Forty times a year, a snow-clearing robot needs a floor for its welded tub, which runs over salted slush and carries a 50 kg battery. Measured from the machine's centre at ground level (x across, y rearward, z up), it fills the space between side walls with inner faces at x ±396, from the front wall's rear face at y -619 to the stern plate at y 617; the side walls' lower edge is level at z 132, and ahead of y -470 climbs straight to z 195 at the front wall. The battery's M6 bolts stand at x ±344.5, y 476 and 580, and a closed chain case on each side, from x 296 to 396 and y -431 to 431 inside, collects melt water apart from the middle of the tub.

The floor has to close the tub, carry the battery and let water out. I laser-cut it from 2 mm S235, which welds to the walls, and fold it twice. The first fold starts a 23 degree ramp at y -470, which follows the walls' edge and rides up on snow where a square front would dig in. The second turns up a 35 mm flange that lies flat on the front wall, so the joint there is an overlap and not a thin edge.

The battery's four 6.6 mm holes lie about 50 mm from the side walls, so its weight has a short way to go and 2 mm is enough. Two 12 mm drains on the centreline empty the middle. Each chain case has its own 8 mm drains at y ±415, one near either end, so that it empties whether the machine stands nose up or nose down.

The part in CadQuery (millimetres):

```python
"""Floor."""

import math

import cadquery as cq

CLEAR = {4: 4.5, 5: 5.5, 6: 6.6, 8: 9, 10: 11, 12: 13.5, 14: 15.5}  # ISO 273 clearance holes
FRONT = 625
SKIN = 2
CHIN_Z = 195
TUB = 400
WALL = 4
FLOOR_T = 2
STERN_T = 6
FLOOR_Z = 132
RAMP_Y = -470
TUB_END = FRONT - SKIN
CASE_X = 292
CASE_Y = 435
CASE_MID = (CASE_X + TUB) / 2
CASE_DRAIN_D, CASE_DRAIN_Y = 8, CASE_Y - 20
CELLS = 16
CELL_T = 37
BATTERY_Y = 528
LINER = 10
BATTERY_FOOT = 34
SEPARATOR_T = 1
LINER_SQUEEZE = 3
PRESSURE_T = 5
PRESSURE_GAP = 6
CELL_PITCH = CELL_T + SEPARATOR_T
STACK_L = CELLS * CELL_PITCH - SEPARATOR_T
PRESSURE_X = STACK_L / 2 + LINER - LINER_SQUEEZE
BATTERY_L = 2 * (PRESSURE_X + PRESSURE_T + PRESSURE_GAP)

# The folded sheet's section in (y, z): its underside, and the bends on its upper side
chin_y = WALL - TUB_END
stern_y = TUB_END - STERN_T
slope = math.atan2(CHIN_Z - FLOOR_Z, RAMP_Y - chin_y)
chin = (chin_y, CHIN_Z)
ramp = (RAMP_Y, FLOOR_Z)
chin_inner = (chin_y + FLOOR_T, CHIN_Z + FLOOR_T * math.tan((math.pi / 2 - slope) / 2))
ramp_inner = (RAMP_Y + FLOOR_T * math.tan(slope / 2), FLOOR_Z + FLOOR_T)


def bends(*points):
    """The edges across the sheet at two points of its section."""
    a, b = [cq.selectors.NearestToPointSelector((0, y, z)) for y, z in points]
    return a + b


floor = (
    cq.Workplane("YZ", origin=(WALL - TUB, 0, 0))
    .polyline([
        (chin_y, CHIN_Z + 35),
        chin,
        ramp,
        (stern_y, FLOOR_Z),
        (stern_y, FLOOR_Z + FLOOR_T),
        ramp_inner,
        chin_inner,
        (chin_y + FLOOR_T, CHIN_Z + 35),
    ])
    .close()
    .extrude(2 * (TUB - WALL))
)
floor = floor.edges("|X").edges(bends(chin, ramp)).fillet(2 * FLOOR_T)
floor = floor.edges("|X").edges(bends(chin_inner, ramp_inner)).fillet(FLOOR_T)

floor = (
    floor.copyWorkplane(cq.Workplane("XY", origin=(0, BATTERY_Y, FLOOR_Z + FLOOR_T)))
    .rarray(BATTERY_L + BATTERY_FOOT + 12, 104, 2, 2)
    .hole(CLEAR[6])
    .copyWorkplane(cq.Workplane("XY", origin=(0, 0, FLOOR_Z + FLOOR_T)))
    .pushPoints([(0, -420), (0, 400)])
    .hole(12)  # drains for melt water
    .copyWorkplane(cq.Workplane("XY", origin=(0, 0, FLOOR_Z + FLOOR_T)))
    .rarray(2 * CASE_MID, 2 * CASE_DRAIN_Y, 2, 2)
    .hole(CASE_DRAIN_D)  # a drain at each end of both chain cases
)

result = floor
```
